Distance piece between an adjusting slide and the plate that holds a welding torch.
- Datum: midway between two M5 threads in the slide's flat back, at x = 0, z = ±10. The threads are 7 deep.
- The torch plate is 4 thick and parallel to the slide, and begins at x = 14.6. It has an upright slot 5.5 wide at x = 23.6, through which two M5 x 12 screws with 1 mm washers come from the torch's side, at z = -7.6 and 12.4.
- The plate is shifted up and down on those screws, so nothing may stand out toward it.
- On the plate's back, over the slide, sit two M6 hexagon heads, 5.6 high with their washers. A spanner must reach them.
- Load: 30 N of torch, holder and hose, about 50 mm out from the slide.
- Quantity: 300 a year.

The bolt heads fix the thickness. They stand 5.6 from the plate, and 10 mm leaves another 4.4 to get a spanner on and off. The load hardly counts: 30 N at 50 mm is 1.5 N m, some 75 N on screws 20 apart.

A plain rectangle covers both screw pairs, from x = -8 to 32 and 42 high, with corners rounded by 3. It stops short of the bolts, so the spanner can swing.

The two screws into the slide are sunk by 7. Their heads end 2 mm below the surface, and the plate, which begins at x = 14.6, passes beside them. The 3 mm left under the heads lets an M5 x 10 use the slide's full 7 mm of thread. The plate's own screws go into M5 threads cut right through, and get 7 mm of hold.

Flat 6061-T6 bar, milled, needs no other work.

The model, in CadQuery:

```python
"""Stand off. Holds the near angle plate clear of its slide, to leave room for a spanner."""

from math import cos, radians, sin
import cadquery as cq

CLEARANCE = {3: 3.4, 4: 4.5, 5: 5.5, 6: 6.6, 8: 9.0}
COUNTERBORE = {3: 6.0, 4: 7.5, 5: 9.0}
HOUSING_L = 150
END_T = 6
HALF_L = HOUSING_L / 2
END_Y = HALF_L + END_T
SLIDE_T = 26
STATIONS = (33, 57, 81)
STATION_Y = 10
SLIDE_GAP = 16
PAIR_Y = SLIDE_T + SLIDE_GAP / 2
CROSSING_AT = {"near lift": 77, "near cross": 69, "far lift": 69, "far cross": 41}  # the other slide's axis as set, from the knob end
NEAR_LIFT_X = -127
NEAR_LIFT_TOP = 175
PLATE_T = 8
NEAR_WORK_ANGLE = 45
PIVOT_FROM_ROOT = 142
ANGLE_PLATE_T = 4
MOUNT_X = 39
NEAR_MOUNT = (-10, 10)
STANDOFF_T, STANDOFF_X, STANDOFF_H = 10, (-8, 32), 42
X = cq.Vector(1, 0, 0)

CARRIER_Y = END_Y + PLATE_T
NEAR_SADDLE = cq.Vector(NEAR_LIFT_X, CARRIER_Y + PAIR_Y, NEAR_LIFT_TOP - CROSSING_AT["near lift"])
NEAR_BACK = NEAR_SADDLE + cq.Vector(STATIONS[0] - CROSSING_AT["near cross"], PAIR_Y, 0)
NEAR_AIM = cq.Vector(-cos(radians(NEAR_WORK_ANGLE)), 0, sin(radians(NEAR_WORK_ANGLE)))
NEAR_PIVOT = cq.Vector(0, NEAR_BACK.y + STANDOFF_T + ANGLE_PLATE_T, 0) + NEAR_AIM * PIVOT_FROM_ROOT

mount = NEAR_PIVOT - NEAR_BACK - X * MOUNT_X
spacer = (
    cq.Workplane("ZX")
    .center(0, sum(STANDOFF_X) / 2)
    .rect(STANDOFF_H, STANDOFF_X[1] - STANDOFF_X[0])
    .extrude(STANDOFF_T)
    .edges("|Y")
    .fillet(3)
    .copyWorkplane(cq.Workplane("ZX", origin=(0, STANDOFF_T, 0)))  # local axes are (z, x)
    .pushPoints([(z, 0) for z in (-STATION_Y, STATION_Y)])
    .cboreHole(CLEARANCE[5], COUNTERBORE[5], STANDOFF_T - 3)
    .pushPoints([(mount.z + z, mount.x) for z in NEAR_MOUNT])
    .hole(5)
)

result = spacer
```
